An indoor switchgear lineup of at most 3200 kg has three equal sections. This part closes a section's bottom and ties it to a flat floor.

- Datum: section's middle (x), door faces (y), floor (z); mm.
- The 3 mm steel side frames stand on the floor and carry the weight, 3200 × 9.81/3 = 10.5 kN a section. Their inner faces are at x ±276.4.
- Their flanges reach 27 inward at y 31 to 34, 944 to 950, 1300 to 1306 and 2052 to 2055.
- Four M16 floor anchors: x ±200, y 160 and 1900.
- A cross tie rests on the part at z 3, y 1970 to 2030, and a sheet wall at y 640 to 670.
- In one section 36 supply cables, 4000 A in three phases, rise within x ±200, y 1420 to 1840.
- One part serves all sections: 600 a year.

The side frames take the weight straight to the floor, so this part carries little: it ties them together and holds the anchors. Flat 3 mm S235 is enough. It is laser cut, since a die would not pay at 600 a year, and welded between the frames.

- **Outline:** 552.8 mm wide, to fill the space between the frames, and flush with their lower edges. It runs from y 38 to 2048 and so stays 4 mm clear of the end flanges. Four notches, 30 mm deep and 14 mm long, let the middle flanges pass.
- **Anchor holes:** 18 mm for M16, which leaves 1 mm each way for holes drilled slightly off in the floor.
- **Cable entry:** one opening of 400 x 420 mm takes all three phases, whose magnetic fields largely cancel. A separate steel hole round each phase would heat up. The opening is cut in every plate, because one part serves all sections.

CAD program (FreeCAD, mm):

```python
"""Floor plate."""

import FreeCAD as App
import Part
from FreeCAD import Vector

SECTION_W = 558.8
BUS_Y = 947
CABLE_Y = 1303
REAR_Y = 2055
FRAME_T = 3
INNER_W = SECTION_W - 2 * FRAME_T
POST_W = 30  # flanges of the side frames
ANCHOR_D, ANCHOR_X, ANCHOR_Y = 18, 200, (160, 1900)
CABLE_ENTRY = (-200, 200, 1420, 1840)  # opening in the floor
SHELF_Y = 38


def holes(d, points):
    return [Part.makeCylinder(d / 2, FRAME_T, Vector(x, y, 0)) for x, y in points]


def panes(w, h, points):
    return [Part.makeBox(w, h, FRAME_T, Vector(x - w / 2, y - h / 2, 0)) for x, y in points]


def span(u0, u1, v0, v1, radius=0):
    box = Part.makeBox(u1 - u0, v1 - v0, FRAME_T, Vector(u0, v0, 0))
    if radius:
        corners = [e for e in box.Edges if e.BoundBox.ZLength > FRAME_T / 2]
        box = box.makeFillet(radius, corners)
    return box


plate = span(-INNER_W / 2, INNER_W / 2, SHELF_Y, REAR_Y - 7)
cuts = panes(2 * POST_W, 14, [(s * INNER_W / 2, y) for s in (-1, 1) for y in (BUS_Y, CABLE_Y)])
cuts += holes(ANCHOR_D, [(s * ANCHOR_X, y) for s in (-1, 1) for y in ANCHOR_Y])
cuts.append(span(*CABLE_ENTRY, 20))

result = plate.cut(cuts)
Part.show(result)
```
